This is the 920 mm long frame of a closed clean-room linear axis, 170 mm wide; positions are from its underside, middle line and idler end. The bed holds it by two rows of five M8 (±69, 200 pitch from 60) and 8 mm pins at 160 and 760 in the near row, or by a 4 mm high shoulder 15.2 outside that row; on it lie two 20 mm rails, 880 long, at ±52 and height 16 (M5, 60 pitch from 40), the near one setting the direction, a 60 mm wide idler fork at height 12 (four M5, 40 x 50, about 48.75), side covers at height 42 (M3 at ±81, above the M8), three sensors with a 2.8 mm lead (two M3 each, 19 and 27 to the far side, at 136, 728 and 770), and two clips for the leads (M3, 15 to the far side, at 825 and 878), all at height 12. End plates press on it with 1,200 N: M4 at ±78.5, height 6.5; at the drive end M5 at ±69, height 9, and ±48, height 8, with 5 mm dowels at ±58.5, height 8; we build 400 a year.

A long piece with one section, 400 times a year, suits an extrusion in 6063-T6. Only the feet, datum faces, channel, rail seats and ends are milled, because rails need truer seats than a die gives.

The near rail seat ends in a 3 mm high shoulder without play, which sets the direction. The far seat has 0.3 mm of play, so that its rail can be set parallel. At the M8 threads the section is 19 mm thick; the drill goes 15.1 mm deep, so these holes stay closed to the inside. The 8 mm pin hole at 160 is round, and the one at 760 is a slot, 8 mm wide and 9 mm long, along the base: when it is 10 °C warmer, the aluminium grows 0.07 mm more than a steel bed over their 600 mm, and two round H7 holes on h6 pins would allow 0.024 mm at most. The slot gives 0.5 mm each way, and still holds the base across.

The datum faces are 5 mm high, over the bed's 4 mm shoulder, and set back 0.8 mm. The channel is 60.4 mm wide and guides the fork. A groove with two lips, 2.5 mm apart, holds the 2.8 mm lead once it is pressed in. Each outer side has a slot for M3 nuts, 5.7 mm high inside so that they cannot turn.

CAD program (CadQuery, mm):

```python
"""Base."""

import cadquery as cq

UP = (0, 0, 1)
DOWN = (0, 0, -1)
FRONT = (1, 0, 0)
BACK = (-1, 0, 0)
G14 = 13.16  # ISO 228 G1/4
PITCH = {3: 0.5, 4: 0.7, 5: 0.8, 8: 1.25, G14: 1.337, 16: 1.5}
TAP_DRILL = {3: 2.5, 4: 3.3, 5: 4.2, 8: 6.8, G14: 11.8, 16: 14.5}
LEAD_IN = 0.5
DOWEL_D = 5
DOWEL_DEPTH = 7
DOWEL_TIGHT = DOWEL_D - 0.02
PIN_D, PIN_DEPTH = 8, 10  # the customer's locating pins, 8 H7
PIN_SLIDE = 1  # the second pin's slot is longer than wide by this


def grid(xs, ys, zs):
    return [(x, y, z) for x in xs for y in ys for z in zs]


def both(size, middle=0):
    return middle - size, middle + size


def moved(points, x=0, y=0, z=0):
    return [(a + x, b + y, c + z) for a, b, c in points]


STROKE = 600
BASE_L = STROKE + 320
MID_X = BASE_L / 2
WIDTH = 170
BODY_H = 78
SEAM_Z = 42
HALF_W = WIDTH / 2
WALL_Y, LIP_Y, LIP_H = 75.5, 77.4, 2
FLOOR_Z, CHANNEL_Y, SHELF_Z, RELIEF_Y, RELIEF_H = 12, 30.2, 14, 40, 1
LEAD_Y, LEAD_GROOVE, LEAD_GROOVE_Z, LEAD_MOUTH, LEAD_LIP = 35.5, 3.4, 9.5, 2.5, 1  # a sensor's lead is pressed in past two lips
RAIL_Y, RAIL_Z, SHOULDER_Z, RAIL_PLAY = 52, 16, 19, 0.3
DATUM_H, DATUM_STEP = 5, 0.8
LINE_Z, LINE_W = 12.5, 2
SLOT_Z, SLOT_MOUTH, SLOT_LIP, SLOT_H, SLOT_DEPTH = 31, 3.6, 1.8, 5.7, 6.5  # keeps ISO 4032 M3 nuts from turning
MOUNT_HOLES = grid([MID_X + 200 * k for k in range(-2, 3)], both(69), [0])  # M8
MOUNT_PINS = grid(both(300, MID_X), [-69], [0])
MOUNT_THREAD = 12
RAIL_W = 20
RAIL_L = BASE_L - 40
RAIL_PITCH = 60
RAIL_END = 20
RAIL_HOLES_X = [RAIL_END - RAIL_L / 2 + RAIL_PITCH * k for k in range(RAIL_L // RAIL_PITCH + 1)]
RAIL_SCREWS = grid([MID_X + x for x in RAIL_HOLES_X], both(RAIL_Y), [RAIL_Z])
RAIL_THREAD = 11
COVER_SCREWS = grid([MID_X + 200 * k for k in range(-2, 3)], both(81), [BODY_H])
CAP_T = 10
CAP_SCREWS = grid([-CAP_T], both(78.5), [6.5])
PLATE_T = 12
PLATE_SCREWS = grid([-PLATE_T], both(69), [9]) + grid([-PLATE_T], both(48), [8])
PLATE_DOWELS = grid([0], both(58.5), [8])
END_THREAD = 12
AT5 = dict(pitch=5, offset=0.61, depth=1.1, foot=2.7, tooth=2.5, back=1.5)
MAIN_TEETH = 18
IDLER_TEETH = 23
BELT_L = 1950
DRIVE_X = BASE_L + 52.5
IDLER_X = DRIVE_X - (BELT_L - (MAIN_TEETH + IDLER_TEETH) / 2 * AT5["pitch"]) / 2
FOOT_H = 8
FORK_SCREWS = grid(both(20), both(25), [FLOOR_Z + FOOT_H])
FLAG_L = 30
FLAG_Y = 23
SENSORS_X = (MID_X - STROKE / 2 - FLAG_L / 2 - 2, MID_X + STROKE / 2 - FLAG_L / 2 - 10, MID_X + STROKE / 2 + FLAG_L / 2 + 2)
SENSOR_HOLES, SENSOR_THREAD = grid([-7], both(4), [0]), 6
SENSOR_SCREWS = [p for x in SENSORS_X for p in moved(SENSOR_HOLES, x, FLAG_Y, FLOOR_Z)]
P_CLIPS_X = (BASE_L - 95, BASE_L - 42)
P_CLIP_REACH = 8
P_CLIP_THREAD = 7
P_CLIP_SCREWS = grid(P_CLIPS_X, [FLAG_Y - P_CLIP_REACH], [FLOOR_Z])


def at_drive_end(points):
    """Points of the drive plate, where they lie on the axis."""
    return [(BASE_L - x, -y, z) for x, y, z in points]


def pilot_depth(size, thread):
    return thread + 2.5 * PITCH[size]


def holes(body, points, normal, d, depth):
    drill = cq.Solid.makeCylinder(d / 2, depth, cq.Vector(0, 0, 0), cq.Vector(normal) * -1)
    return body.cut(cq.Workplane().pushPoints(points).eachpoint(drill))


def countersinks(body, points, normal, d, down_to):
    cone = cq.Solid.makeCone(d / 2, down_to / 2, (d - down_to) / 2, cq.Vector(0, 0, 0), cq.Vector(normal) * -1)
    return body.cut(cq.Workplane().pushPoints(points).eachpoint(cone))


def tapped(body, points, normal, size, thread):
    """Blind threads, with the tap drill running on below them."""
    body = holes(body, points, normal, TAP_DRILL[size], pilot_depth(size, thread))
    return holes(body, points, normal, size, thread)


def pin_holes(body, points, normal, d, depth):
    body = holes(body, points, normal, d, depth)
    return countersinks(body, points, normal, d + 2 * LEAD_IN, d)


def base_section(stock=0):
    """The extrusion, (y, z). With stock it is as extruded: feet, datum faces, channel, rail seats and shoulders are still to be milled."""
    slot_in, lip_in = HALF_W - SLOT_DEPTH, HALF_W - SLOT_LIP
    foot = [(HALF_W, -stock)] if stock else [(HALF_W - DATUM_STEP, 0), (HALF_W - DATUM_STEP, DATUM_H), (HALF_W, DATUM_H)]
    channel = [(CHANNEL_Y - 2 * stock, FLOOR_Z + stock)] if stock else [(CHANNEL_Y, SHELF_Z - LEAD_IN), (CHANNEL_Y, FLOOR_Z)]
    groove = [(LEAD_MOUTH, SHELF_Z), (LEAD_MOUTH, SHELF_Z - LEAD_LIP), (LEAD_GROOVE, SHELF_Z - LEAD_LIP - 0.5), (LEAD_GROOVE, LEAD_GROOVE_Z)]
    halves = []
    for play in (RAIL_PLAY, 0):
        shoulder = RAIL_Y + RAIL_W / 2 + (-stock if stock else play)
        halves.append([
            (RELIEF_Y, RELIEF_H), (RELIEF_Y + 1, -stock), *foot,
            (HALF_W, LINE_Z - LINE_W / 2), (HALF_W - LINE_W / 2, LINE_Z), (HALF_W, LINE_Z + LINE_W / 2),
            (HALF_W, SLOT_Z - SLOT_MOUTH / 2), (lip_in, SLOT_Z - SLOT_MOUTH / 2), (lip_in, SLOT_Z - SLOT_H / 2), (slot_in, SLOT_Z - SLOT_H / 2),
            (slot_in, SLOT_Z + SLOT_H / 2), (lip_in, SLOT_Z + SLOT_H / 2), (lip_in, SLOT_Z + SLOT_MOUTH / 2), (HALF_W, SLOT_Z + SLOT_MOUTH / 2),
            (HALF_W, SEAM_Z - 0.5), (HALF_W - 0.5, SEAM_Z), (LIP_Y, SEAM_Z), (LIP_Y, SEAM_Z + LIP_H - 0.5), (LIP_Y - 0.5, SEAM_Z + LIP_H),
            (WALL_Y, SEAM_Z + LIP_H), (WALL_Y, SHOULDER_Z + 1), (WALL_Y - 1, SHOULDER_Z), (shoulder, SHOULDER_Z), (shoulder, RAIL_Z + stock),
            (RAIL_Y - RAIL_W / 2 - 1, RAIL_Z + stock), (RAIL_Y - RAIL_W / 2 - 1, SHELF_Z),
            *[(LEAD_Y + w / 2, z) for w, z in groove], *[(LEAD_Y - w / 2, z) for w, z in reversed(groove)],
            (CHANNEL_Y + LEAD_IN, SHELF_Z), *channel])
    return halves[0] + [(-y, z) for y, z in reversed(halves[1])]


base = cq.Workplane("YZ").polyline(base_section()).close().extrude(BASE_L)
base = tapped(base, RAIL_SCREWS, UP, 5, RAIL_THREAD)
base = tapped(base, SENSOR_SCREWS, UP, 3, SENSOR_THREAD)
base = tapped(base, P_CLIP_SCREWS, UP, 3, P_CLIP_THREAD)
base = holes(base, moved(COVER_SCREWS, z=SEAM_Z - BODY_H), UP, 3, SEAM_Z - SLOT_Z)
base = holes(base, moved(FORK_SCREWS, IDLER_X, z=-FOOT_H), UP, 5, FLOOR_Z)
base = tapped(base, MOUNT_HOLES, DOWN, 8, MOUNT_THREAD)
base = pin_holes(base, MOUNT_PINS[:1], DOWN, PIN_D, PIN_DEPTH)
# a slot for the second pin, as the base grows more than a steel bed when warm
base = base.cut(cq.Workplane("XY", origin=MOUNT_PINS[1]).slot2D(PIN_SLIDE + PIN_D, PIN_D).extrude(PIN_DEPTH))
slot_x, slot_y, _ = MOUNT_PINS[1]
base = base.edges(
    cq.selectors.BoxSelector((slot_x - PIN_D, slot_y - PIN_D, -0.1), (slot_x + PIN_D, slot_y + PIN_D, 0.1))
).chamfer(LEAD_IN)
base = tapped(base, moved(CAP_SCREWS, CAP_T), BACK, 4, END_THREAD)
base = tapped(base, at_drive_end(moved(PLATE_SCREWS, PLATE_T)), FRONT, 5, END_THREAD)
base = pin_holes(base, at_drive_end(PLATE_DOWELS), FRONT, DOWEL_TIGHT, DOWEL_DEPTH)

result = base
```
